- Takes heat from a row of power transistors on a rover's main board into the cooling air.
- The transistors drive two motors, 16.5 A each continuously and up to 40 A for seconds.
- Datum: middle of the row; x across the hull, y rearward.
- Three bosses with M3 threads stand at x = -52, 0 and 52, y = 0. The board's underside is 3.5 mm above them, with a 0.5 mm soft insulating pad against it.
- The floor below is 4.5 mm under the boss tops; the fan's air passes there.
- Two taller bosses, 8.3 mm across, stand at x = ±52, y = 17. Plugs hang from the board forward of y = -23.
- The hull's walls leave 129 mm across. 300 a year.

Bosses, pad and board leave exactly 3 mm, so a flat plate of that thickness fills the stack and the board's own screws can clamp it. Aluminium spreads heat from the few hot spots along the whole row and weighs only 22 g here.

I make it 116 x 24 mm. That clears the taller bosses by nearly 1 mm and stays well behind the plugs. Its underside gives about 2,600 mm² to the air in the 4.5 mm gap. Fins would fill that gap and choke the flow.

Three 3.4 mm holes match the bosses, and the middle one keeps the plate pressed to the pad at half span. It is cut by laser and then tumbled, because a burr could pierce the insulating pad and short a transistor. It stays uncoated: the fan draws in outside air, which can be damp, but the sheet is aluminium 5052, which withstands that bare.

The model, in build123d:

```python
"""Heat spreader."""

from build123d import *

CLEAR = {3: 3.4, 4: 4.5, 5: 5.5, 6: 6.6}  # clearance holes, ISO 273 medium
BAY_Y = -17
BOARD_R = 3
SPREADER = (116, 24, 3)
SPREADER_Y = 21
MAIN_SCREW_X = 52
MAIN_SCREWS = [(x, y) for y in (-101, BAY_Y, SPREADER_Y, 38) for x in (-MAIN_SCREW_X, MAIN_SCREW_X)] + [(0, y) for y in (-101, -39, SPREADER_Y, 66)]
SPREADER_HOLES = [(x, 0) for x, y in MAIN_SCREWS if y == SPREADER_Y]
size = SPREADER
r = BOARD_R
holes = SPREADER_HOLES
d = CLEAR[3]

with BuildPart() as block:
    with BuildSketch():
        RectangleRounded(*size[:2], r)
        if holes:
            with Locations(holes):
                Circle(d / 2, mode=Mode.SUBTRACT)
    extrude(amount=size[2])

result = block.part
```
